- Ties the two top rails of a welded machine frame together at the rear and keeps the frame square.
- The rails' flat legs face each other 674 mm apart. They are 3 mm thick and lie level with the frame's top.
- A sheet lid rests on the frame's top, directly over this member.
- A rear panel stands against the frame's rear face, up to 2 mm below the top. Nothing is screwed to the panel here.
- Worst load: a worker leaning on the middle of the lid's rear edge, 500 N downward.
- Under the lid, splashed with water and mortar.
- 300 a year.

Two flat faces are wanted here, one under the lid and one behind the panel, and a rolled angle gives both without folding. I use 30 × 30 × 3 mm in S235.

With 500 N at mid-span and the ends taken as free to turn, the moment is 500 × 674 / 4 = 84 N m. Against a section modulus of about 680 mm³ that is 124 MPa, if the bar bends straight down. But an angle's principal axes lie at 45°, and nothing keeps this one from moving forward as it sags. About each axis act 59.6 N m, and at the lower edge of the standing leg they add up to 59 600 × 19.1 / 23 200 + 59 600 × 11.2 / 5950 = 161 MPa, about two thirds of yield, which still holds. The welded ends ease it little, because only the 3 mm flat leg meets the rails.

The 3 mm leg matches the rails' flat legs, so the top is flush and the lid lies flat. The bar is sawn square to 674 mm and butts between the rails. It needs no holes, because nothing is screwed to it. It is welded in and painted with the frame.

CAD program (FreeCAD, mm):

```python
"""Top cross angle. Z runs along the bar from its middle, with the outer corner on the axis.
In the frame, X points down the leg behind the panel, and Y forward along the leg under the lid."""

import FreeCAD as App
import Part
from FreeCAD import Vector

HALF = 370
SKIN = 3
INSIDE = HALF - SKIN
ANGLE = 30
ANGLE_T = 3


def angle_section(leg, z):
    points = [(0, 0), (leg, 0), (leg, ANGLE_T), (ANGLE_T, ANGLE_T), (ANGLE_T, leg), (0, leg)]
    return Part.Face(Part.makePolygon([Vector(x, y, z) for x, y in points + points[:1]]))


start = ANGLE - INSIDE
end = INSIDE - ANGLE
angle = angle_section(ANGLE, start).extrude(Vector(0, 0, end - start))

result = angle
Part.show(result)
```
